This part joins a buoy's mast to its thin plastic roof and keeps the sea out round the mast. The datum is the roof's underside on the mast's axis. The roof is 3 mm polyethylene; six polyethylene ribs, 6 mm thick, meet the part at 60 degree steps and run to the hood's sides. The 22 mm mast passes through and is held below by a metal socket with a 100 mm flange, on four M6 screws on an 80 mm circle. The mast may stand 0.3 mm off centre. A sideways 150 N acts on it 585 mm above the datum. Salt water stands on the roof at times, and nothing may leak through the screws either. 20 a year.

Roof and ribs are polyethylene, so a block of HDPE can be welded to both. It is routed from plate, from the underside, which carries all the detail.

A hexagon, 110 mm across flats, gives each rib a square face to weld to and covers the socket's 100 mm flange. It is 50 mm thick, so the ribs can be as deep at their roots. The load's moment at the underside is 150 x 635 mm = 95 N m. Shared by six ribs of 6 x 50 mm, that is under 13 MPa at the worst root, without help from the roof.

Tipping about its rim, the socket pulls the worst screw with up to about 650 N. All four hold in threaded inserts, in blind holes 12 mm deep, so no water path opens. The O-ring, 22 x 4, sits in a 28.2 mm seat: its cord stays squeezed by 15 to 30 % with the mast 0.3 mm off centre.

CAD program (OpenSCAD, mm):

```openscad
/* Mast pad, standing on its underside at z = 0: the datum, the roof's underside, is at z = 50. */

$fn = 96;
eps = 0.01;

insert_hole = 9;
pad_flats = 110;
pad_t = 50;
pad_insert_depth = 12;
mast_hole = 22.6;
seal_seat = 28.2;
seal_depth = 5.4;
seal_lead_in = 1;
socket_pcd = 80;

module ring_of(diameter, count, start = 0) {
    for (k = [0 : count - 1])
        rotate([0, 0, start + k * 360 / count])
            translate([diameter / 2, 0, 0])
                children();
}

module seal_pocket() {
    translate([0, 0, -eps])
        cylinder(h = seal_depth + eps, d = seal_seat);
    // 45 degree lead-in
    translate([0, 0, -eps])
        cylinder(h = seal_lead_in + eps,
                 r1 = seal_seat / 2 + seal_lead_in + eps,
                 r2 = seal_seat / 2);
}

module pad() {
    difference() {
        linear_extrude(height = pad_t)
            difference() {
                circle(r = pad_flats / 2 / cos(30), $fn = 6);
                circle(d = mast_hole);
            }
        seal_pocket();
        ring_of(socket_pcd, 4, 45)
            translate([0, 0, -eps])
                cylinder(h = pad_insert_depth + eps, d = insert_hole);
    }
}

pad();
```
